- Holds a servo motor's encoder board and light source in line with the shaft. One per motor, 10,000 a year.
- Datum: motor's rear face; heights above it; x, y from the axis.
- Motor: 20 mm bore on the axis; three M2.5 threads on a 42 circle at 30°, 150° and 270°. The screws also hold the board.
- Board: underside at 11, 1.2 thick, with two 2.0 locating holes at (±21, 0).
- Turning parts: hub 12 across from height 1; a 15 rim from 7.2 to 8; a 26 glass disc from 8 to 9.
- Cap over it all: 49.4 across inside at the rear face, less four hollows of radius 6.2 round (±19.5, ±19.5); its walls lean in by 1°.
- LED at (0, -11): can 4.7, flange 5.4 x 0.4 with a locating tab at 45°, 4.2 high in all, shining up through the disc. Its two leads, 2.54 apart, run outward and rise to the board at radius 15.8.
- The rear face reaches about 103 °C; the board should stay cooler. Position errors show directly in the angle reading.

Accuracy at 100 °C rules here, and the part should also slow the heat. PPS with 40 % glass keeps its size at that temperature and conducts far less than metal. It comes from an open-and-shut mould.

A full plastic spigot would be hard to hold to size, so it is 19.85 and only three small ribs touch the 20 mm bore, each with 0.02 interference. The board rests on three posts at 11. Two 1.97 dowels locate it in its 2.0 holes; their shoulders stop 0.3 lower, so the posts alone set the height.

The LED's seat lies at 2.6, which puts its lens at 6.8, 1.2 below the disc. A notch turns the can to its tab, and a slot lets the leads out. The central hole of 13.4 leaves 0.7 round the turning hub.

CAD program (CadQuery, mm):

```python
"""Encoder base."""

from math import asin, atan2, cos, degrees, hypot, radians, sin
import cadquery as cq

MOULD_DRAFT = 1
BODY_DRAFT = 0.5  # the screw holes narrow upward so that the mould draws
REAR_BORE = 20
BOND = 0.05
ENCODER_PCD, ENCODER_ANGLE, BASE_D, BASE_T, BASE_POST_D = 42, 30, 38, 1.6, 5.4
DOWEL_D, DOWEL_PLAY, DOWEL_POST_D, RIB_TIGHT = 2, 0.03, 3.4, 0.02
TRACK_R = 11
LED_SEAT_H = 2.6
LED_TOP_H = 6.8
LED_PITCH = 2.54
LED_FLANGE_D = 5.4
LED_TAB = 1
HUB_D = 12
PCB_T = 1.2
PCB_H = 11


def polar(radius, angle):
    return radius * cos(radians(angle)), radius * sin(radians(angle))


def level(z):
    return cq.Workplane("XY", origin=(0, 0, z))


ENCODER_SCREWS = [polar(ENCODER_PCD / 2, ENCODER_ANGLE + 120 * k) for k in range(3)]
BOARD_DOWELS = [(way * ENCODER_PCD / 2, 0) for way in (1, -1)]


def turned(points):
    """A section revolved about z, from (diameter, z) corners."""
    section = cq.Workplane("XZ").polyline([(d / 2, z) for d, z in points]).close()
    return section.revolve(360, (0, 0), (0, 1))


def base_outline():
    """A disc with a round-ended lug for each screw and dowel, as one closed wire."""
    disc_r, lug_r = BASE_D / 2, ENCODER_PCD / 2
    screw, dowel = (BASE_POST_D + 0.1) / 2, (DOWEL_POST_D + 0.6) / 2
    lugs = [(ENCODER_ANGLE + 120 * k, screw) for k in range(3)] + [(0, dowel), (180, dowel)]
    lugs.sort()

    def root(half_width):
        return degrees(asin(half_width / disc_r))

    first_angle, first_half = lugs[0]
    outline = cq.Workplane("XY").moveTo(*polar(disc_r, first_angle - root(first_half)))
    for (angle, half), (after, after_half) in zip(lugs, lugs[1:] + [(first_angle + 360, first_half)]):
        end_r, end_angle = hypot(lug_r, half), degrees(atan2(half, lug_r))
        leave, arrive = angle + root(half), after - root(after_half)
        outline = (
            outline.lineTo(*polar(end_r, angle - end_angle))
            .threePointArc(polar(lug_r + half, angle), polar(end_r, angle + end_angle))
            .lineTo(*polar(disc_r, leave))
            .threePointArc(polar(disc_r, (leave + arrive) / 2), polar(disc_r, arrive))
        )
    return outline.close()


def make_encoder_base():
    """Three ribs centre its spigot in the rear bracket, and two dowels set the board, with its read head."""
    spigot = REAR_BORE - 0.15
    base = base_outline().extrude(BASE_T, taper=MOULD_DRAFT)
    base = base.union(
        level(BASE_T).pushPoints(ENCODER_SCREWS).circle(BASE_POST_D / 2).extrude(PCB_H - BASE_T, taper=MOULD_DRAFT)
    )
    dowel, shoulder, tip = DOWEL_D - DOWEL_PLAY, PCB_H - 0.3, PCB_H + PCB_T + 1.6
    post = turned([(0, BASE_T), (DOWEL_POST_D, BASE_T), (DOWEL_POST_D - 0.5, shoulder), (dowel, shoulder), (dowel, tip - 1.3),
                   (dowel - 0.8, tip), (0, tip)])
    for x, y in BOARD_DOWELS:
        base = base.union(post.translate((x, y, 0)))

    # The LED's holder: a seat for the can's flange, a notch for its tab and a slot for its leads
    holder = (
        level(BASE_T).center(0, -TRACK_R)
        .circle(LED_FLANGE_D / 2 + 1.3)
        .extrude(LED_TOP_H - 0.8 - BASE_T, taper=MOULD_DRAFT)
    )
    seat = (
        level(LED_SEAT_H).center(0, -TRACK_R)
        .circle(LED_FLANGE_D / 2 + BOND)
        .extrude(LED_TOP_H - LED_SEAT_H, taper=-MOULD_DRAFT)
    )
    notch = (
        level(LED_SEAT_H).center(0, -TRACK_R)
        .transformed(rotate=(0, 0, 45))
        .center(LED_FLANGE_D / 2, 0)
        .rect(LED_FLANGE_D, LED_TAB + 0.3)
        .extrude(LED_TOP_H - LED_SEAT_H, taper=-MOULD_DRAFT)
    )
    leads = (
        level(LED_TOP_H).center(0, -TRACK_R - 2)
        .rect(LED_PITCH + 1, 6)
        .extrude(BASE_T - LED_TOP_H, taper=MOULD_DRAFT)
    )
    base = base.union(holder).cut(seat).cut(notch).cut(leads)

    base = base.union(
        cq.Workplane("XY")
        .circle(spigot / 2)
        .extrude(-2)
        .edges("<Z")
        .chamfer(0.3)
        .faces("<Z")
        .workplane()
        .hole(REAR_BORE - 3)
    )
    rib = turned([(0, 0), (1.2, 0), (1.2, -1.2), (0.8, -1.7), (0, -1.7)])
    for k in range(3):
        x, y = polar(REAR_BORE / 2 + RIB_TIGHT - 0.6, ENCODER_ANGLE + 120 * k)
        base = base.union(rib.translate((x, y, 0)))

    base = base.cut(cq.Workplane("XY").circle((HUB_D + 1.4) / 2).extrude(BASE_T))
    return base.cut(
        cq.Workplane("XY").pushPoints(ENCODER_SCREWS).circle(3 / 2).extrude(PCB_H, taper=BODY_DRAFT)
    )


result = make_encoder_base()
```
